Where a pool cleaner meets a wall, this part should touch first and roll along it, so that the hose doesn't scrape or catch. Zero is the shoulder it turns on, positive toward the hose.

- It turns on a spigot 43.6 mm across and 20 mm high.
- Above that the pipe is 33.6 mm across. A ridge, 35 mm across, begins at about +37.3 mm. Its underside is a ramp at 25° to the axis, 34.1 mm across at +37.8 mm.
- The owner pushes it on over the pipe's tip, which widens to 33.2 mm below the hose, and pulls it off again, without tools.
- The pipe's tip is at +77.5 mm, 16 mm from the axis. The axis meets a wall at 45°, and the hose cuff adds some thickness.
- The cleaner's body ends at −33 mm.
- 15 N toward the body at any point of its edge.
- Sun, chlorine and knocks in transit.
- Quantity: 20,000 a year.

At 45° to the wall a wheel of about 200 mm would touch together with the pipe's tip. At 280 mm the rim touches 29 mm earlier, which leaves room for the cuff.

It has to snap on and off many times and take knocks, so it is injection moulded in PP. The grade must be UV-stabilised, because plain PP soon turns brittle in the sun. Twelve slits turn the hub's upper end into spring fingers 15 mm long. Their lips, 34.1 mm across, pass the pipe's tip and catch 0.45 mm behind the ridge. The hub's 44.4 mm bore runs on the spigot with 0.8 mm of play, and there is 0.8 mm of end play too.

Three domed spokes, each with two ribs below, join hub and rim. They flare to 54 mm at the rim, which shortens its free span. The rim is 12 × 5.2 mm and rounded outside. With 15 N midway between spokes I estimate 10 to 12 MPa, well under PP's yield, still to be tested.

CAD program (build123d, mm):

```python
"""Deflector.

Z points toward the hose; z = 0 is the rim's lower edge, 7.5 mm below the shoulder that the hub turns on.
Names in _S, _FROM and _TO are heights along the pipe, on which that shoulder is SEAT_TO.
"""

from build123d import *

LEAD = 0.6
DRAFT, CORE_DRAFT = 1.0, 0.55
SEAT_TO = 319.5
SEAT_SPIGOT_H = 20
WHEEL_D, RIM_W, RIM_H, RIM_EDGE, RIM_LAND, RIM_S = 280, 12, 5.2, 0.5, 1.8, 312
HUB_FROM, HUB_STEP_S, HUB_TO = 320, 339.5, 357
HUB_D, HUB_TOP_D, HUB_FLANGE_D = 50, 47, 53
HUB_BORE, HUB_LIP_D, HUB_LIP_T = 44.4, 34.1, 2.2
HUB_SLITS, HUB_SLIT_W, HUB_SLIT_S = 12, 1.4, 342
SPOKE_T = 2.8
SPOKES, SPOKE_RIB_T, SPOKE_RIB_PITCH = 3, 1.5, 10
SPOKE_CROWN = [(23.5, 27.2), (50, 26.3), (72, 23), (92, 17), (112, 10), (132, 4.2)]
SPOKE_RIB = [(23.5, 15), (55, 15), (85, 10.5), (112, 4.2), (131, 0.8)]
SPOKE_ROOT = [(8, 24), (28, 20), (46, 19)]
SPOKE_SHOULDER = [(46, 19), (51, 17), (54, 13.5), (60, 12.5)]
SPOKE_ARM = [(60, 12.5), (85, 11), (108, 10.5), (120, 14), (127, 27)]


def half_section(*corners, datum=0):
    """The sketch to revolve about Z, from (diameter, height) corners; the height datum becomes z = 0."""
    with BuildSketch(Plane.XZ) as section:
        Polygon(*((d / 2, z - datum) for d, z in corners), align=None)
    return section.sketch


def spoke():
    """A domed blade with a shoulder near the hub and a flare at the rim, and the two ribs below it."""
    height = HUB_STEP_S - RIM_S
    with BuildPart() as blade:
        with BuildSketch(Plane.XZ):
            with BuildLine():
                over, under = Spline(*SPOKE_CROWN), Spline(*((r, z - SPOKE_T) for r, z in SPOKE_CROWN))
                Line(over @ 0, under @ 0)
                Line(over @ 1, under @ 1)
            make_face()
        revolve(axis=Axis.Z)
        with BuildSketch():
            with BuildLine():
                root, arm = Spline(*SPOKE_ROOT), Spline(*SPOKE_ARM)
                Spline(*SPOKE_SHOULDER, tangents=(root % 1, arm % 0))
                Polyline(arm @ 1, (WHEEL_D / 2, SPOKE_ARM[-1][1]), (WHEEL_D / 2, 0))
                Line(root @ 0, (SPOKE_ROOT[0][0], 0))
                mirror(about=Plane.XZ)
            make_face()
        extrude(amount=height + 1, mode=Mode.INTERSECT)
    with BuildPart() as web:
        with BuildSketch(Plane.XZ):
            with BuildLine():
                over, under = Spline(*((r, z - SPOKE_T / 2) for r, z in SPOKE_CROWN)), Spline(*SPOKE_RIB)
                Line(over @ 0, under @ 0)
                Line(over @ 1, under @ 1)
            make_face()
        extrude(amount=SPOKE_RIB_PITCH, both=True)
        with BuildSketch(), GridLocations(0, SPOKE_RIB_PITCH, 1, 2):
            Rectangle(WHEEL_D, SPOKE_RIB_T)
        extrude(amount=height, taper=-CORE_DRAFT, mode=Mode.INTERSECT)
    return [blade.part, web.part]


def hub_bore():
    """The inside of the deflector's hub, from the fingers' lips down to its lead-in."""
    lip = HUB_TO - HUB_LIP_T
    return [(HUB_LIP_D, HUB_TO), (HUB_LIP_D, HUB_TO - 1), (HUB_LIP_D + 2.4, lip), (HUB_TOP_D - 3.8, lip),
            (HUB_BORE - 0.4, SEAT_TO + SEAT_SPIGOT_H + 2), (HUB_BORE, HUB_FROM + LEAD), (HUB_BORE + LEAD, HUB_FROM)]


r, flange = WHEEL_D / 2, HUB_STEP_S - HUB_LIP_T
outside = [(HUB_D, HUB_FROM), (HUB_D + 0.4, flange), (HUB_FLANGE_D, flange), (HUB_FLANGE_D, HUB_STEP_S - LEAD), (HUB_TOP_D + 1.4, HUB_STEP_S + 1),
           (HUB_TOP_D, HUB_TO - 0.8), (HUB_TOP_D - 1.6, HUB_TO)]
with BuildPart() as wheel:
    revolve(half_section(*outside, *hub_bore(), datum=RIM_S), Axis.Z)
    # slits that make spring fingers of the hub's upper half
    with BuildSketch(Plane.XY.offset(HUB_SLIT_S - RIM_S)):
        with PolarLocations(HUB_D / 2 - 4, HUB_SLITS):
            Rectangle(12, HUB_SLIT_W)
    extrude(amount=HUB_TO - HUB_SLIT_S, taper=-DRAFT, mode=Mode.SUBTRACT)
    with BuildSketch(Plane.XZ):
        with BuildLine():
            edge = Polyline((r, RIM_EDGE + RIM_LAND), (r, RIM_EDGE), (r - RIM_EDGE, 0), (r - RIM_W + 0.3, 0), (r - RIM_W, RIM_H - SPOKE_T / 2), (r - RIM_W + 0.5, RIM_H))
            Spline(edge @ 1, edge @ 0, tangents=((1, 0), (0.4, -1)))
        make_face()
    revolve(axis=Axis.Z)
    with PolarLocations(0, SPOKES):
        add(spoke())

result = wheel.part
```
